In a robot joint, a thin flexible gear cup drives the output flange. The hub sits between the two, centres the cup, and clamps the output bearing's inner ring.

Heights from the flange's end face:
- The inner ring, 40 bore, sits on the flange and ends 3 above that face. A shim of about 0.2, picked at assembly, goes between ring and hub.
- The cup's boss is 32 across and seats at a height of 5. It must seat flat and run true: 0.01 of play at most at each centring. Outside the boss, the cup's thin floor begins 1.6 above the seat, and nothing may touch it.
- Eight M5 screws on a 24 circle go through cup and hub into the flange, with about 10 kN each.
- Peak torque 105 N m, carried by friction alone.
- A shaft of 15 turns with it through the middle.
- The space round the ring's face is free to 46 across.
- 400 a year.

Two jobs compete here: the hub has to clamp the bearing, yet its cup seat must stay flat. If it rested on the bearing ring alone, eight screws would dish it. So its body lies solid on the flange, and only a thin rim reaches over the ring, 0.2 clear of it. The shim is picked 0.01 thicker than that gap, so it nips the ring and does the clamping.

Three diameters follow. The body, 39.99 across, enters the last 3 of the bearing's bore. The rim is 45 across and overlaps the ring by 2.5. A pocket 32.01 across and 1.2 deep centres the cup's boss. Turned in as few chuckings as possible, they run true to each other.

Friction carries 8 × 10,000 × 0.15 × 0.012 = 144 N m, more than the peak. The screws press hard on a small face, so I choose 7075-T6 for its strength at low weight. Their holes are 5.5, and the middle is bored to 16 to clear the shaft.

The model, in CadQuery:

```python
"""Large hub. Centres the flexspline in the crossed roller bearing. It lies solid on the flange, so its seat stays flat; its rim holds the inner ring through a picked shim. The flange's end face is z = 19.5."""

import cadquery as cq

CROSS_Z = 12.5
CROSS_W = 10
HUB_T = 2
CROSS_END = CROSS_Z + CROSS_W
FLANGE_END, BOSS_Z, BOSS_PILOT = CROSS_END - 3, CROSS_END + HUB_T, 1.2
HUB_SHIM = 0.2
PILOT_PLAY = 0.01

cross = (40, 65)  # crossed roller bearing: bore, outside
cup = (21.3, 32, 24, 8, 5)  # flexspline: depth, boss, bolt circle, screws and their thread; class 12.9, they hold the peak torque by friction
tube = (15, 12.7, 21)  # hollow shaft: outside, bore, outside of its seal
land_r = cross[0] / 2 + 2.5

CLEAR = {2: 2.2, 2.5: 2.7, 3: 3.4, 4: 4.5, 5: 5.5, 6: 6.6, 8: 9}

bore, seat, boss = tube[0] / 2 + 0.5, (cross[0] - PILOT_PLAY) / 2, (cup[1] + PILOT_PLAY) / 2
low, rim, high = FLANGE_END, CROSS_END + HUB_SHIM, BOSS_Z + BOSS_PILOT

hub = (
    cq.Workplane("XY", origin=(0, 0, low))
    .circle(seat).extrude(rim - low)
    .faces("<Z").edges().chamfer(0.4)
    .faces(">Z").workplane().circle(land_r).extrude(high - rim)
    .faces(">Z").edges().chamfer(0.3)
    .faces(">Z").workplane().circle(boss).cutBlind(-BOSS_PILOT)
    .faces(">Z").workplane().circle(bore).cutThruAll()
    .faces(">Z").workplane().polarArray(cup[2] / 2, 0, 360, cup[3]).hole(CLEAR[cup[4]])
)

result = hub
```
